Needed: the rear wall of a small robot's chest, which also carries the control board. Yearly number: 500. Datum: x = 0 mid-width, y = 0 mid-depth (+y back), z = 0 on the pelvis; mm.

- Pelvis: 2.9 holes at (±22.5, 13.5), screws from below.
- Deck: underside at z = 58.82, 2.9 holes at (±30, 15.5), screws from above.
- Board: 88 x 50, upright, centred at z = 30, front face at y = 27.5. Fixing holes for M2.5 at x = ±39, z = 20 and 50. Solder pins stand 1.2 proud of the front face.
- The board's radio antenna wants no metal in front of it for |x| < 20, z > 40.
- Battery leads and fuse pins come through the board within |x| < 16, z = 12 to 30.
- Accessory holes of 3.2 at x = ±30, z = 10 run right through.
- A hood on the same four fixings takes knocks when the robot falls on its back.

One folded sheet can be both wall and board mount. I use 1.5 mm aluminium, as wide as the board, with its back face at y = 24. Holes of 4.2 mm at the board's four fixings take pressed-in standoffs, which hold the board 3.5 mm off the wall; the solder pins then clear it by 2.3 mm.

Two areas are cut away. A notch 44 mm wide runs from z = 38 to the top edge, so that no metal stands in front of the antenna. A window of 36 x 22 mm, centred at z = 20, frees the battery leads and the fuse pins.

Four tabs, each 12 mm wide, fold forward: two under the deck, either side of the notch, and two on the pelvis. Each has a hole for a clinched nut, because the screws come from outside and the board closes off the back. Screwed top and bottom, the wall also ties deck and pelvis together.

CAD program (CadQuery, mm):

```python
"""Board carrier. The chest's rear wall, between pelvis and deck. It is cut away in front of the antenna, and round the battery's leads and the main fuse's pins."""

import math
import cadquery as cq

HEIGHT = 378.35
HEAD_RISE = 52.53  # neck horn to the tips of the ears
T = 1.5
BEND = 2 * T
CLINCH_HOLE = 4.2
OPTION_HOLE = 3.2  # free holes for add-ons
WAIST_Z = 264
NECK_Z = HEIGHT - HEAD_RISE
DECK = NECK_Z - T - WAIST_Z
CHEST_HOLE_X, CHEST_HOLE_Z = 30, (10, 50)
TOP_SCREW, WAIST_SCREW = (30, 15.5), (22.5, 13.5)  # x and y of the screws to the deck, and of those to the pelvis
CARRIER_Y, ANTENNA_ROOM, CARRIER_WINDOW = 24, (22, 38), (36, 22, 20)  # the board carrier's back; half width and foot of its notch; size and height of its window
BOARD = (88, 50)
BOARD_Z = 30
SPACER_X = 39
SPACER_ROWS = (-10, 20)
BOARD_HOLES = [(x, y) for x in (-SPACER_X, SPACER_X) for y in SPACER_ROWS]


def at_y(y):
    return cq.Workplane("XZ", origin=(0, y, 0))


def pair(x, y):
    return [(-x, y), (x, y)]


def both_sides(half):
    """A whole outline from its right half."""
    return half + [(-c[0], *c[1:]) for c in reversed(half)]


def flange(nut_x, nut_y, z, way):
    """A bend off the wall and its screw tab, whose outer face lies at z."""
    root, c = CARRIER_Y - BEND, math.sqrt(0.5)
    tab = (
        cq.Workplane("YZ", origin=(nut_x - 6, 0, 0))
        .moveTo(CARRIER_Y, z + way * BEND)
        .threePointArc((root + BEND * c, z + way * BEND * (1 - c)), (root, z))
        .lineTo(nut_y - 5, z)
        .lineTo(nut_y - 5, z + way * T)
        .lineTo(root, z + way * T)
        .threePointArc((root + T * c, z + way * (BEND - T * c)), (CARRIER_Y - T, z + way * BEND))
        .close()
        .extrude(12)
        .edges("|Z and <Y")
        .fillet(2)
    )
    hole = cq.Workplane("XY", origin=(nut_x, nut_y, z)).circle(CLINCH_HOLE / 2).extrude(way * T)
    return tab.cut(hole)


x, top = BOARD[0] / 2, DECK - T
corners = both_sides([(x, BEND, 3), (x, top - BEND, 3), (ANTENNA_ROOM[0], top - BEND, 1), (*ANTENNA_ROOM, 4)])
part = at_y(CARRIER_Y).polyline([c[:2] for c in corners]).close().extrude(T)
for corner_x, corner_z, radius in corners:
    corner = cq.selectors.NearestToPointSelector((corner_x, CARRIER_Y - T / 2, corner_z))
    part = part.edges(corner).fillet(radius)

window = at_y(CARRIER_Y).center(0, CARRIER_WINDOW[2]).rect(*CARRIER_WINDOW[:2]).extrude(T).edges("|Y").fillet(4)
board_holes = [(a, BOARD_Z + b) for a, b in BOARD_HOLES]
part = (
    part.cut(window)
    .cut(at_y(CARRIER_Y).pushPoints(board_holes).circle(CLINCH_HOLE / 2).extrude(T))
    .cut(at_y(CARRIER_Y).pushPoints(pair(CHEST_HOLE_X, CHEST_HOLE_Z[0])).circle(OPTION_HOLE / 2).extrude(T))
)

for screw, z, way in ((TOP_SCREW, top, -1), (WAIST_SCREW, 0, 1)):
    tab = flange(*screw, z, way)
    part = part.union(tab).union(tab.mirror("YZ"))

result = part
```
